The underside of a bench hardness tester has an opening for fitting its lift and wiring, and 400 removable closures a year are needed to keep dust and fingers out while air enters to cool about 30 W of electronics. Measured from the lift's axis, the opening runs from 218 mm in front to 168 behind and 67 to each side; M4 threads stand 205 and 25 in front and 155 behind, 74 to each side. An oiled lift screw comes down on that axis to 3 mm above the frame's underside, which is 10 mm above the bench, and feet 26 mm in diameter stand 246 in front and 198 behind, 67 to each side; the closure must be earthed to the frame.

Nothing loads this closure, so it is a flat blank of 1.5 mm DC01, laser cut without tooling.

- **Outline.** 406 x 160 mm overlaps the opening by 10 mm at its ends and 13 at its sides. It stays 5 mm clear of the front feet's rims and 7 of the rear ones.
- **Height.** The sheet lies under the frame, so the lift screw keeps its 3 mm, and 8.5 mm remain below for air.
- **Vents.** Seven slots, 3 x 60 mm at a pitch of 9, give about 1,250 mm². They are too narrow for a finger. They start more than 90 mm behind the lift's axis, so oil that drips from the screw lands on closed sheet.
- **Screws.** Six 4.5 mm holes match the threads. The paint is masked at the screws' seats, which earths the cover without a wire.

The model, in build123d:

```python
"""Bottom cover."""

from build123d import *

Z = Vector(0, 0, 1)
CUT = Mode.SUBTRACT
CLEAR = {2: 2.4, 2.5: 2.9, 3: 3.4, 4: 4.5, 5: 5.5, 6: 6.6}


def span(size, middle=0):
    return middle - size / 2, middle + size / 2


def grid(xs, ys, z=0):
    return [Vector(x, y, z) for x in xs for y in ys]


def at(origin, z_dir=Z, x_dir=None):
    """The place of a piece whose own z points along z_dir."""
    return Location(Plane(origin=origin, x_dir=x_dir, z_dir=z_dir))


COVER_T = 1.5  # sheet thickness
BOTTOM_COVER = (-228, 178, 80)
BOTTOM_SCREWS = grid((-205, -25, 155), (-74, 74))
BOTTOM_COVER_R, INLET_VENTS, INLET_VENT = 8, grid(range(93, 148, 9), [0]), (3, 60)


def outline(corners, plane=Plane.XY):
    """A sketch through corners (u, v) or (u, v, radius); a negative radius is a chamfer."""
    with BuildSketch(plane) as sketch:
        Polygon(*[c[:2] for c in corners], align=None)
        for u, v, radius in [c for c in corners if len(c) > 2]:
            corner = sketch.vertices().sort_by_distance((u, v, 0))[0]
            fillet(corner, radius) if radius > 0 else chamfer(corner, -radius)
    return sketch.sketch


def slab(xs, ys, zs, radius=0, place=Location(), mode=Mode.ADD):
    """A block or pocket between the given limits, with its upright corners rounded."""
    corners = [(xs[i], ys[j], radius)[:3 if radius else 2] for i, j in ((0, 0), (1, 0), (1, 1), (0, 1))]
    plane = Plane(place).offset(zs[0])
    extrude(outline(corners, plane), zs[1] - zs[0], dir=plane.z_dir, mode=mode)


def pins(places, along, d, length, mode=Mode.ADD):
    with Locations(*[at(p, along) for p in places]):
        Cylinder(d / 2, length, align=(Align.CENTER, Align.CENTER, Align.MIN), mode=mode)


def holes(places, along, d, depth):
    pins(places, along, d, depth, CUT)


with BuildPart() as cover:
    slab(BOTTOM_COVER[:2], span(2 * BOTTOM_COVER[2]), (0, COVER_T), BOTTOM_COVER_R)
    holes(BOTTOM_SCREWS, Z, CLEAR[4], COVER_T)
    with BuildSketch(), Locations(*INLET_VENTS):
        SlotOverall(*INLET_VENT[::-1], rotation=90)
    extrude(amount=COVER_T, mode=CUT)

result = cover.part
```
